- Guides 3.969 mm balls between a ball nut's track and its return bore, in both directions.
- Datum: nut axis and pocket floor, z = 0; z points out of the nut.
- The ball's centre leaves the track at x 16, y 0, z 3.36 mm, heading along +y and 11.25° upwards. The 4.3 mm return bore leads down from x 16, y 13.76, z 0.
- Steel pocket: walls at x 11 and 18.25, y from −2, out to radius 23.35 mm, corners 3 mm, edges of floor and step rounded 0.5 mm; open to the 33 mm bore and at z 8.12. Above z 5.12 it widens towards −x, to a line at 78°.
- Shoulder screw on that step: 4 mm across, 3 mm long, at radius 20 mm, 63°.
- The turning shaft's groove, of 2.1 mm arcs, must not be touched.
- Balls arrive greased at 2.3 m/s; 5 to 50 °C.
- 8,000 a year, all alike.

The balls have to turn through about 101° in a pocket 8 mm deep. A curved channel like that is slow to machine, and 8,000 a year justify a mould. Acetal slides well and withstands grease.

The channel bends on a 5 mm radius and is 4.3 mm wide, 0.33 mm over the ball. It is U-shaped, open towards the wall at x 18.25: a mould slide can leave it, and the steel closes it.

A tongue follows the shaft's groove with 0.2 mm of clearance. It starts 5.5 mm along the tangent, with a blunt tip, and leads the balls off.

The block is 0.1 mm smaller than the pocket all round. A 3 mm lug fills the step, and its 4 mm hole fits the screw's shoulder. The screw therefore tightens on steel and does not squeeze the plastic. Play alone would let the part swing about that screw, so a ramped heel, 0.1 mm high, bears on the wall at x 11 and keeps the tongue off the shaft.

The model, in CadQuery:

```python
"""Deflector. Lifts the balls out of the groove and turns them into the return bore"""

import cadquery as cq
from math import acos, atan, cos, degrees, pi, radians, sin, sqrt, tan

LEAD = 20
PITCH_R = 16
BALL_D = 3.969
LEAD_ANGLE = degrees(atan(LEAD / (2 * pi * PITCH_R)))
NUT_D = 50
NUT_L = 84
BORE_D = 33
MOUTH_DEPTH = 9.5
END_Z = NUT_L / 2
MOUTH_Z = END_Z - MOUTH_DEPTH
TURNS, RETURN_D, RETURN_R, BEND_R = 3, 4.3, 21.1, 5
LIFT_ANGLE = degrees(acos(PITCH_R / RETURN_R))
LIFT_Z = LEAD * (TURNS / 2 - LIFT_ANGLE / 360)
BEND_Y = sqrt(RETURN_R**2 - PITCH_R**2) - BEND_R
RUN_OUT = BEND_Y / cos(radians(LEAD_ANGLE)) - BEND_R * tan(radians(LEAD_ANGLE))
LIFT_H = BEND_R * cos(radians(LEAD_ANGLE)) - RUN_OUT * sin(radians(LEAD_ANGLE))
FLOOR_Z = LIFT_Z - LIFT_H
POCKET_R, POCKET_WALL, POCKET_BACK, POCKET_START = 23.35, 18.25, 11, -2
POCKET_CORNER, FLOOR_FILLET = 3, 0.5
DEFLECTOR_PLAY, LUG_T, LUG_ANGLE = 0.1, 3, 78  # the lug lies in a shallow step, well above the nut's second ball track, which passes below the pocket
TONGUE_TIP, TONGUE_ANGLE, TONGUE_PLAY, RIB_FLANK = 5.5, 46, 0.2, 20
HEEL_Y, HEEL_W, HEEL_Z, HEEL_RAMP = 12.3, 2, 2, 1
SCREW_HOLE = 4
SCREW_R = 20
SCREW_ANGLE = 63
DEFLECTOR_H = MOUTH_Z - FLOOR_Z
STEP_H = DEFLECTOR_H - LUG_T


def polar(radius, angle):
    return radius * cos(radians(angle)), radius * sin(radians(angle))


def across_track(y, z):
    """A workplane square to the groove's direction, x outward."""
    return cq.Workplane(cq.Plane(origin=(PITCH_R, y, z), xDir=(1, 0, 0), normal=(0, *polar(1, LEAD_ANGLE))))


def rib(play, angle):
    """A helical rib that fills the shaft's groove but for the play."""
    radius = BALL_D / 2 - play
    nose_x, nose_y = polar(radius, 90 + RIB_FLANK)
    flank_x, flank_y = polar(radius, RIB_FLANK)
    helix = cq.Wire.makeHelix(LEAD, LEAD * angle / 360, PITCH_R)
    return (
        across_track(0, 0)
        .moveTo(nose_x, nose_y)
        .threePointArc((-radius, 0), (nose_x, -nose_y))
        .lineTo(nose_x + flank_x, -nose_y - flank_y)
        .lineTo(nose_x + flank_x, nose_y + flank_y)
        .close()
        .sweep(helix, isFrenet=True)
    )


def channel():
    """The deflector's U-shaped channel, open toward the pocket's wall."""
    half = RETURN_D / 2
    lead_y, lead_z = polar(BALL_D, LEAD_ANGLE)
    run_y, run_z = polar(RUN_OUT, LEAD_ANGLE)
    # The balls' way through a deflector
    path = (
        cq.Workplane("YZ", origin=(PITCH_R, 0, 0))
        .moveTo(-lead_y, LIFT_H - lead_z)
        .lineTo(run_y, LIFT_H + run_z)
        .tangentArcPoint((BEND_Y + BEND_R, 0), relative=False)
        .wire()
    )
    way = across_track(-lead_y, LIFT_H - lead_z).center(half, 0).slot2D(2 * RETURN_D, RETURN_D).sweep(path)
    # A square entry, which trims the tongue's thin sides to a blunt scoop
    entry = (
        cq.Workplane(cq.Plane(origin=(PITCH_R, 0, LIFT_H), xDir=(1, 0, 0), normal=(0, *polar(1, LEAD_ANGLE + 90))))
        .polyline([(-half, -BALL_D), (half, -BALL_D), (half, RUN_OUT), (-half / 2, RUN_OUT), (-half, TONGUE_TIP)])
        .close()
        .extrude(half, both=True)
    )
    return way.union(entry)


def pocket_outline(lug=False):
    """A deflector's pocket, open to the bore, with or without the lug's step; its flat walls run along the balls' tangent."""
    if lug:
        back = [polar(NUT_D, LUG_ANGLE), (0, 0), (0, POCKET_START)]
    else:
        back = [(POCKET_BACK, NUT_D), (POCKET_BACK, POCKET_START)]
    start = (POCKET_WALL, POCKET_START)
    return (
        cq.Sketch()
        .polygon([start, (POCKET_WALL, NUT_D), *back, start])
        .circle(POCKET_R, mode="i")
        .vertices(">X or >Y")
        .fillet(POCKET_CORNER)
        .reset()
    )


def filling(floor, outline):
    """The part of a deflector that fills a pocket, from that floor up."""
    return (
        cq.Workplane("XY", origin=(0, 0, floor))
        .placeSketch(outline.wires().offset(-DEFLECTOR_PLAY, mode="i").reset())
        .extrude(DEFLECTOR_H - floor)
        .faces("<Z")
        .edges()
        .chamfer(FLOOR_FILLET)
        .cut(cq.Workplane("XY").circle(BORE_D / 2).extrude(DEFLECTOR_H))
    )


tongue = rib(TONGUE_PLAY, TONGUE_ANGLE).translate((0, 0, LIFT_H))
tongue = tongue.intersect(
    cq.Workplane("XY", origin=(0, TONGUE_TIP, 0)).box(NUT_D, NUT_D, DEFLECTOR_H, centered=(True, False, False))
)

# A ramped heel bears on the pocket's back wall, so that the tongue can't swing about the screw into the shaft
heel = (
    cq.Workplane("XZ", origin=(POCKET_BACK, HEEL_Y, 0))
    .polyline([(0, HEEL_Z), (DEFLECTOR_PLAY, HEEL_Z - HEEL_RAMP), (DEFLECTOR_PLAY, STEP_H), (0, STEP_H)])
    .close()
    .extrude(-HEEL_W)
)

screw_hole = cq.Workplane("XY").pushPoints([polar(SCREW_R, SCREW_ANGLE)]).circle(SCREW_HOLE / 2).extrude(DEFLECTOR_H)

result = (
    filling(0, pocket_outline())
    .union(filling(STEP_H, pocket_outline(lug=True)))
    .union(tongue)
    .union(heel)
    .cut(channel())
    .cut(screw_hole)
)
```
